Under the grip of a valve lever, this piece latches the lever and lets go when gloved fingers squeeze it upwards. Distances are from the valve's stem and heights from its top face: it turns on a 3 mm rivet at 74.5 out, 6.3 up, in a channel 12.3 mm wide there with its roof at 11.5, which widens from 81 out into the grip's hollow, 17 mm across; a window in that roof, 8.2 mm wide from 41.5 to 58.7, leads up to a fixed ring of teeth that starts at 23 and ends 51.5 out, with gaps 4.5 mm wide at its lower face that narrow upwards by 2 degrees a side. A spring (12 mm outside, 10.2 mm inside, 20.4 mm fitted) presses down on it at 142 out, 36.8 up, leaning 20 degrees towards the stem, against a 3.6 mm peg in the lever; the teeth push sideways with up to 1,040 N, a 2.5 mm pin at 99 out, 28.5 up must block it, and 5,000 are needed a year.

The nose lies on one side of the pivot and the tail on the other, so lifting the tail pulls the nose down. One aluminium die casting, parted along its middle line, gives the whole curved shape.

The nose is 7.5 mm thick at its foot, and the window's sides support it against the 1,040 N. Above it a tongue, 3.6 mm thick where it enters the gap and tapered to match, has 0.45 mm each side and reaches 3 to 4 mm past the teeth's lower face. A 10 degree squeeze brings it 1.3 mm below them.

A small toe near the nose meets the channel's roof when latched. A peg inside the spring, 3.6 mm high, meets the lever's peg when squeezed.

The tail is 15 mm wide and 6 mm thick. It narrows to 11 mm to enter the channel, and a web, 4 mm thick at its foot and 3.1 mm at the pin's hole, stiffens the rise and takes the locking pin. The spring's seat is cored out from below to avoid a heavy lump.

CAD program (FreeCAD, mm):

```python
"""Trigger."""

import math

import FreeCAD as App
import Part
from FreeCAD import Vector

WALL_DRAFT = 2
IN_DRAFT = 3
BLADE_DRAFT = 1.2
GATE_LAND = 0.8  # a flat where a die casting's gate is trimmed
LEVER_Z = 1
HUB_D = 24.4
CHANNEL_TOP = 11.5
RIM = [(77.5, LEVER_Z), (92, 15.5), (143, 49.5), (212, 57.5)]  # the lever's lower edge: knee, then an arc
PIVOT = (74.5, 6.3)
PIVOT_HOLE = 3.2
LOCK, LOCK_D = (99, 28.5), 3  # takes a locking pin through lever and trigger
TRIGGER_W = 15
TRIGGER_T = 6
FRONT_W, BOSS_D, BOSS_W = 11, 9.4, 11.8  # inside the lever's channel
SPINE = [(42, PIVOT[1]), (83, PIVOT[1]), (98.5, 21.5), (150, 33.3), (195, 33.2)]  # two straights, then an arc
NOSE, NOSE_R = [(7, 44, 58.5, 7.5), (22.2, 44.5, 56.5, 6.9)], 2.6  # foot and top: height, from, to, thickness
TONGUE, TONGUE_T, TONGUE_EDGE = [(45.3, 21), (45.6, 27), (54.3, 25.5), (55.8, 21)], 3.7, 0.4  # the part that enters a gap
WEB, WEB_T = [(77, 7), (97, 32), (102, 33), (138, 34), (138, 32), (98, 22), (83, 7)], 4  # inside the lever
RIBS, RIB_L, RIB_W = [(179, 36.2), (185, 35.9), (191, 35.5)], 10, 4
TOE_X = 39.8
SPRING_AT = (142, 36.8)
SPRING_TILT = 20
SPRING_D = 12
PEG_D = 10.2
PEG_H = 3.6
SPRING_SEAT = App.Placement(Vector(SPRING_AT[0], 0, SPRING_AT[1]), App.Rotation(Vector(0, 1, 0), -SPRING_TILT))


def dome(radius, height, corner, draft):
    solid = Part.makeCone(radius, radius - height * math.tan(math.radians(draft)), height)
    return solid.makeFillet(corner, [e for e in solid.Edges if e.BoundBox.ZMin > height - 0.01])


def blade(corners, thickness, draft=BLADE_DRAFT):
    """An upright (x, z) outline that is drafted from this thickness at its foot."""
    low, high = min(z for _, z in corners), max(z for _, z in corners)
    outline = Part.makePolygon([Vector(x, -thickness, z) for x, z in corners + corners[:1]])
    plate = Part.Face(outline).extrude(Vector(0, 2 * thickness, 0))
    plate = plate.makeFillet(0.8, [e for e in plate.Edges if e.BoundBox.YLength > thickness])
    foot = thickness / 2
    height = high - low + 1
    top = foot - height * math.tan(math.radians(draft))
    section = [(-foot, low), (foot, low), (top, low + height), (-top, low + height), (-foot, low)]
    taper = Part.Face(Part.makePolygon([Vector(0, y, z) for y, z in section]))
    return plate.common(taper.extrude(Vector(RIM[-1][0], 0, 0)))


def spring_post(seat, root):
    """A slanted seat on an upright boss, with a peg for the spring. The two pegs meet at the end of the squeeze."""
    foot_r = SPRING_D / 2 + 2 * root * math.tan(math.radians(IN_DRAFT))
    post = Part.makeCone(foot_r, SPRING_D / 2, 2 * root, Vector(0, 0, -root))
    post = post.rotated(Vector(), Vector(0, 0, 1), 90).rotated(Vector(), Vector(0, 1, 0), SPRING_TILT)
    post = post.cut(Part.makeBox(2 * SPRING_D, 2 * SPRING_D, SPRING_D, Vector(-SPRING_D, -SPRING_D, 0)))
    peg = dome(PEG_D / 2, PEG_H + 1, 0.8, SPRING_TILT + IN_DRAFT).translated(Vector(0, 0, -1))
    return post.fuse(peg).removeSplitter().transformed(seat.toMatrix())


def cross_holes(pivot_d):
    return [
        Part.makeCylinder(d / 2, 2 * HUB_D, Vector(x, -HUB_D, z), Vector(0, 1, 0))
        for (x, z), d in ((PIVOT, pivot_d), (LOCK, LOCK_D))
    ]


def spine():
    """The trigger's middle line."""
    start, knee, top, middle, end = [Vector(x, 0, z) for x, z in SPINE]
    r = 8
    rise = (top - knee).normalize()
    down = Vector(rise.z, 0, -rise.x)

    # the bend between the straights
    setback = r * math.tan(math.atan2(rise.z, rise.x) / 2)
    knee_from, knee_to = knee - Vector(setback, 0, 0), knee + rise * setback
    knee_centre = knee_from + Vector(0, 0, r)
    knee_mid = knee_centre + (knee - knee_centre).normalize() * r

    # the bend into the arc: its centre is r below the straight and r inside the arc
    circle = Part.Arc(top, middle, end).toShape().Curve
    offset = top + down * r - circle.Center
    along = offset.dot(rise)
    setback = along - math.sqrt(along ** 2 - offset.dot(offset) + (circle.Radius - r) ** 2)
    top_from = top - rise * setback
    top_centre = top_from + down * r
    top_mid = top_centre + (top - top_centre).normalize() * r
    top_to = circle.Center + (top_centre - circle.Center).normalize() * circle.Radius

    return [
        Part.LineSegment(start, knee_from).toShape(),
        Part.Arc(knee_from, knee_mid, knee_to).toShape(),
        Part.LineSegment(knee_to, top_from).toShape(),
        Part.Arc(top_from, top_mid, top_to).toShape(),
        Part.Arc(top_to, middle, end).toShape(),
    ]


def slot(width, at, along):
    """The trigger's cross section, square to the spine."""
    across = Vector(0, 1, 0)
    r = TRIGGER_T / 2
    side = across * (width / 2 - r)
    down = across.cross(along) * r
    return Part.Wire([
        Part.LineSegment(at - side - down, at + side - down).toShape(),
        Part.Arc(at + side - down, at + across * (width / 2), at + side + down).toShape(),
        Part.LineSegment(at + side + down, at - side + down).toShape(),
        Part.Arc(at - side + down, at - across * (width / 2), at - side - down).toShape(),
    ])


def round_end(width, at, out):
    """Half of the cross section, turned about the end of the spine."""
    across = Vector(0, 1, 0)
    r = TRIGGER_T / 2
    side = across * (width / 2 - r)
    axis = across.cross(out)
    down = axis * r
    half = Part.Wire([
        Part.LineSegment(at - down, at + side - down).toShape(),
        Part.Arc(at + side - down, at + across * (width / 2), at + side + down).toShape(),
        Part.LineSegment(at + side + down, at + down).toShape(),
        Part.LineSegment(at + down, at - down).toShape(),
    ])
    return Part.Face(half).revolve(at, axis, 180)


def rounded_rectangle(z, x0, x1, thickness):
    r = NOSE_R
    y = thickness / 2 - r
    centres = [(x1 - r, y), (x0 + r, y), (x0 + r, -y), (x1 - r, -y)]
    arcs = [
        Part.makeCircle(r, Vector(cx, cy, z), Vector(0, 0, 1), 90 * i, 90 * (i + 1))
        for i, (cx, cy) in enumerate(centres)
    ]
    edges = []
    for arc, following in zip(arcs, arcs[1:] + arcs[:1]):
        side = Part.LineSegment(arc.valueAt(arc.LastParameter), following.valueAt(following.FirstParameter))
        edges += [arc, side.toShape()]
    return Part.Wire(edges)


def rib(x, z):
    """A round bar across the trigger, with ball ends."""
    r = RIB_W / 2
    y = RIB_L / 2 - r
    k = r * math.sqrt(0.5)
    half = Part.Wire([
        Part.Arc(Vector(x, -y - r, z), Vector(x + k, -y - k, z), Vector(x + r, -y, z)).toShape(),
        Part.LineSegment(Vector(x + r, -y, z), Vector(x + r, y, z)).toShape(),
        Part.Arc(Vector(x + r, y, z), Vector(x + k, y + k, z), Vector(x, y + r, z)).toShape(),
        Part.LineSegment(Vector(x, y + r, z), Vector(x, -y - r, z)).toShape(),
    ])
    return Part.Face(half).revolve(Vector(x, 0, z), Vector(0, 1, 0), 360)


def seat_pocket():
    return dome(4.4, 8, 2.5, 10).translated(Vector(SPRING_AT[0], 0, SPRING_AT[1] - 10))  # cores the trigger's spring seat out


def trigger_casting():
    legs = spine()
    starts = [leg.valueAt(leg.FirstParameter) for leg in legs]
    directions = [leg.tangentAt(leg.FirstParameter) for leg in legs]
    tail = legs[4].valueAt(legs[4].LastParameter)
    tail_out = legs[4].tangentAt(legs[4].LastParameter)

    nose = blade(TONGUE, TONGUE_T, WALL_DRAFT)
    nose = nose.makeChamfer(TONGUE_EDGE, [e for e in nose.Edges if e.BoundBox.YLength < 1])
    nose = nose.fuse(Part.makeLoft([rounded_rectangle(*section) for section in NOSE], True, True)).removeSplitter()

    trigger = Part.Face(slot(FRONT_W, starts[0], directions[0])).extrude(starts[1] - starts[0])
    pieces = [
        round_end(FRONT_W, starts[0], directions[0] * -1),
        round_end(TRIGGER_W, tail, tail_out),
    ]
    for i, width in ((1, FRONT_W), (3, TRIGGER_W), (4, TRIGGER_W)):
        bend = legs[i].Curve
        angle = math.degrees(legs[i].LastParameter - legs[i].FirstParameter)
        pieces.append(Part.Face(slot(width, starts[i], directions[i])).revolve(bend.Center, bend.Axis, angle))
    rise = [slot(FRONT_W, starts[2], directions[2]), slot(TRIGGER_W, starts[3], directions[2])]  # it widens along the rise
    pieces.append(Part.makeLoft(rise, True, True))
    trigger = trigger.multiFuse(pieces).removeSplitter()

    boss = [(0, -BOSS_W / 2), (BOSS_D / 2, 0.5 - BOSS_W / 2), (BOSS_D / 2, BOSS_W / 2 - 0.5), (0, BOSS_W / 2), (0, -BOSS_W / 2)]
    boss = Part.Face(Part.makePolygon([Vector(PIVOT[0] + x, y, PIVOT[1]) for x, y in boss]))
    trigger = trigger.fuse(boss.revolve(Vector(PIVOT[0], 0, PIVOT[1]), Vector(0, 1, 0), 360)).removeSplitter()
    gate_x = SPINE[0][0] - FRONT_W / 2 + GATE_LAND / 2
    trigger = trigger.cut(Part.makeBox(gate_x, TRIGGER_W, 2 * PIVOT[1], Vector(0, -TRIGGER_W / 2, 0)))

    trigger = trigger.multiFuse([nose, blade(WEB, WEB_T), spring_post(SPRING_SEAT, 3.5)]).removeSplitter()
    trigger = trigger.cut(seat_pocket())
    toe = dome(2.2, CHANNEL_TOP - PIVOT[1], 0.5, IN_DRAFT).translated(Vector(TOE_X, 0, PIVOT[1]))  # rests under the lever's arm
    ribs = [rib(x, z) for x, z in RIBS]  # low ribs across the tail
    return trigger.multiFuse([toe] + ribs).removeSplitter()


result = trigger_casting().cut(cross_holes(PIVOT_HOLE))
Part.show(result)
```
